Between a cam and a pump piston runs a rod that pushes with 2.3 kN, over a 10 mm stroke, up to 127 times a minute. Measured back from its front face, which presses on a 10 mm pin, it carries a track roller 35 across and 19 wide on a 15 mm pin, 30 long, at 93; the cam also pushes the roller sideways with about 120 N. It slides greased in a bronze bore of 30, 72 long, whose front wall has a 15 mm hole; drawn back, the rod's face lies 4 mm behind that wall, a return spring of 20 inside and 24 outside fills the first 32 mm behind the wall, and a fixed 4 mm dog, parallel to the roller's pin and reaching to 12.5 from the axis, stands at 50 to stop the rod turning. We need 600 a year.

Sliding and pressing call for a hard, ground surface on a tough core, so this is 42CrMo4, turned, milled, hardened and ground. The body is 29.93 mm, 0.07 under the bore. In front it steps down to a 14 mm nose, 28 mm long, which passes the 15 mm hole; the step is the spring's seat. At the rear a fork 19.2 mm wide takes the roller, and starts 1.5 mm clear of its rim. The pin is pressed into 14.98 mm holes. The load pushes it toward the solid part of the rod, so the short end behind it carries little. The dog runs in a round-ended slot 4.1 mm wide and 16 mm long: 10 for the stroke, 4 for the dog and 1 spare at each end. The slot's floor lies 0.5 mm below the dog's tip.

The model, in CadQuery:

```python
"""Pushrod."""

import cadquery as cq

RIM_L = 4
STROKE = 10
OVERRUN = 1
GUIDE_L = 12
GUIDE_RIM = 2
PISTON_SPRING = dict(wire=1.8, outer=16.8, active_coils=8, free_length=48, fitted_length=32)  # 54 to 88 N
HOLDER_L = 16
HOLDER_RIM = 3
CUP_SKIRT = 7
CUP_L = 10
NOSE_L = 24
GUIDE_Y = GUIDE_L - RIM_L
SPRING_Y = GUIDE_Y + GUIDE_RIM
HOLDER_Y = SPRING_Y + PISTON_SPRING["fitted_length"] - HOLDER_L
CUP_Y = HOLDER_Y + HOLDER_L + HOLDER_RIM - CUP_SKIRT
CONTACT_Y = CUP_Y + CUP_L + NOSE_L
ROD_D, ROD_L, ROD_NOSE, ROLLER_AT, FORK, FORK_L = 30, 105, (14, 28), 93, 19.2, 31
ROD_FIT = ROD_D - 0.07
DOG_Y, DOG_D, DOG_R = 122, 4, 12.5
PIN_D = 15
PIN_BORE = PIN_D - 0.02

DOG_SLOT = (DOG_Y - CONTACT_Y + STROKE / 2, STROKE + DOG_D + 2 * OVERRUN, DOG_D + 0.1)  # middle, length, width
d = ROD_FIT

nose = cq.Workplane("XY").circle(ROD_NOSE[0] / 2).extrude(ROD_NOSE[1]).faces("<Z").edges().chamfer(0.8)
rod = (
    cq.Workplane("XY", origin=(0, 0, ROD_NOSE[1]))
    .circle(d / 2)
    .extrude(ROD_L - ROD_NOSE[1])
    .faces("|Z")
    .edges()
    .chamfer(0.8)
    .union(nose)
)

fork = cq.Workplane("XY", origin=(0, 0, ROD_L - FORK_L)).rect(FORK, ROD_D).extrude(FORK_L)
pin_bore = cq.Workplane("YZ", origin=(0, 0, ROLLER_AT)).circle(PIN_BORE / 2).extrude(ROD_D, both=True)
dog_slot = (
    cq.Workplane("YZ", origin=(0.5 - DOG_R, 0, DOG_SLOT[0]))
    .slot2D(DOG_SLOT[1], DOG_SLOT[2], 90)
    .extrude(-5)
)

result = rod.cut(fork).cut(pin_bore).cut(dog_slot)
```
